- Hangs a payload and a camera gimbal under a drone's belly.
- Datum: craft centre, x to the nose, y to the left.
- Held by five posts with M3 threads at (28, ±42), (−44, ±42) and (81, 6). They end 3 mm below the belly.
- Payload: four M4 threads pointing down, at x −40 and −10, y ±25. 3.5 kg, or 240 N in a 7 g landing.
- Gimbal: 250 g on four rubber dampers with M3 threads, at (58, 30), (58, −18), (113, 6) and (123, 6).
- Ahead of x 66 the camera rolls up on both sides: stay within 15 mm of y 6.
- Keep 12 mm clear of a cable plug at (54, −37).
- No user's screw may reach the belly.
- Wet; 150 a year.

All the fixing points lie in one plane, so a flat plate does, laser-cut from 6061-T6 and anodised against the wet.

Two 15 mm rails carry the payload threads, and two 10 mm bars take the rails out to the four outer posts. In a hard landing each thread pulls 60 N. At the forward pair a rail sees 32 N × 38 mm on 11 mm of width beside the hole. With 2.28 mm of thickness that is about 128 MPa, under the yield of about 240. The rear bar sees more, 88 N × 17 mm on 10 mm of width or about 173 MPa, and stud holes nick it, so it needs a pull test.

Pressed-in M4 studs give the payload its threads: the user adds nuts from below, and nothing can be screwed up into the belly. They set the rails' width: an M4 clinch stud needs about 7.2 mm from its centre to the sheet's edge, and the forward pair has 7.5 mm. Rails of 12 mm would leave it 6 mm, so that the edge could bulge and the stud turn under its nut.

For the gimbal, a spine runs forward along y 6, with a 9 mm wing to each side at x 58. The spine narrows from 12 to 10 mm over the camera.

The model, in OpenSCAD:

```openscad
// Payload plate. Two rails for the studs, two cross bars to the posts, and a cross for the gimbal's dampers.

$fn = 96;
eps = 0.01;

SIDES = [1, -1];
CLEAR = 3.4;  // M3 clearance holes
POSTS_X = [28, -44];  // four M3 on 72 x 84
POST_Y = 42;
ROLL_Y = 6;  // the gimbal's middle plane
NOSE_POST = [81, ROLL_Y];  // between the gimbal's dampers
PAYLOAD_POSTS = [for (x = POSTS_X, side = SIDES) [x, side * POST_Y]];
POSTS = concat(PAYLOAD_POSTS, [NOSE_POST]);
PAYLOAD_T = 2.28;
PAYLOAD_X = -25;
PAYLOAD_PITCH = [30, 50];
STUD = 4;
PAYLOAD_STUDS = [for (end = SIDES, side = SIDES) [PAYLOAD_X + end * PAYLOAD_PITCH.x / 2, side * PAYLOAD_PITCH.y / 2]];
RAIL_W = 15;  // a clinch stud M4 needs 7.2 from its centre to the rail's edge
BAR_W = 10;
SPINE_W = 12;
WING_X = 58;
WING_HALF = 24;
SPINE_X = [113, 123];
BRACKET_HOLES = concat([for (side = SIDES) [WING_X, side * WING_HALF]], [for (x = SPINE_X) [x, 0]]);
GIMBAL_DAMPERS = [for (p = BRACKET_HOLES) [p.x, ROLL_Y + p.y]];
WING_W = 9;
CASE_X = 93;

front = POSTS_X[0];
rear = POSTS_X[1];
ear = BAR_W / 2;
waist = (PAYLOAD_PITCH.y + RAIL_W) / 2;
tip = POST_Y + ear;

// Unit vector from corner p to corner q.
function toward(p, q) = let (d = [q.x - p.x, q.y - p.y]) d / norm(d);

// Corners on the +y side, and their mirror images.
function both_sides(points) =
    concat(points, [for (i = [len(points) - 1 : -1 : 0]) [points[i].x, -points[i].y, points[i].z]]);

// A face through the corners [x, y, radius]; corners with a radius are right angles.
module rounded(points) {
    n = len(points);
    polygon([
        for (i = [0 : n - 1])
            let (p = points[i], r = p.z,
                 u = toward(p, points[(i + n - 1) % n]),
                 v = toward(p, points[(i + 1) % n]))
            for (a = r > 0 ? [0 : 360 / $fn : 90] : [0])
                [p.x, p.y] + r * (u * (1 - sin(a)) + v * (1 - cos(a)))
    ]);
}

// A spine along the roll axis, with a wing on each side;
// start: the x where it starts, and its half width there;
// spine: its width behind and over the camera.
module damper_cross(start, spine) {
    wide = spine[0] / 2;
    narrow = spine[1] / 2;
    nose = SPINE_X[1] + WING_W / 2;
    wing_back = WING_X - WING_W / 2;
    wing_front = WING_X + WING_W / 2;
    wing_tip = WING_HALF + WING_W / 2;
    rounded(both_sides([
        [nose, narrow, 4],
        [CASE_X, narrow, 0],
        [NOSE_POST.x, wide, 0],
        [wing_front, wide, 3],
        [wing_front, wing_tip, 4],
        [wing_back, wing_tip, 4],
        [wing_back, start[1], 3],
        [start[0], start[1], 0]
    ]));
}

module outline() {
    rounded(both_sides([
        [front + ear, tip, 4],
        [front - ear, tip, 4],
        [front - ear, waist, 4],
        [rear + ear, waist, 4],
        [rear + ear, tip, 4],
        [rear - ear, tip, 4]
    ]));
}

module holes(points, d) {
    for (p = points)
        translate(p) circle(d = d);
}

module window(size, r) {
    offset(r = r)
        square([size.x - 2 * r, size.y - 2 * r], center = true);
}

linear_extrude(height = PAYLOAD_T)
    difference() {
        union() {
            outline();
            translate([0, ROLL_Y])
                damper_cross([front, SPINE_W / 2], [SPINE_W, BAR_W]);
        }
        holes(concat(POSTS, GIMBAL_DAMPERS), CLEAR);
        holes(PAYLOAD_STUDS, STUD);
        translate([(front + rear) / 2, 0])
            window([front - rear - BAR_W, PAYLOAD_PITCH.y - RAIL_W], 6);
    }
```
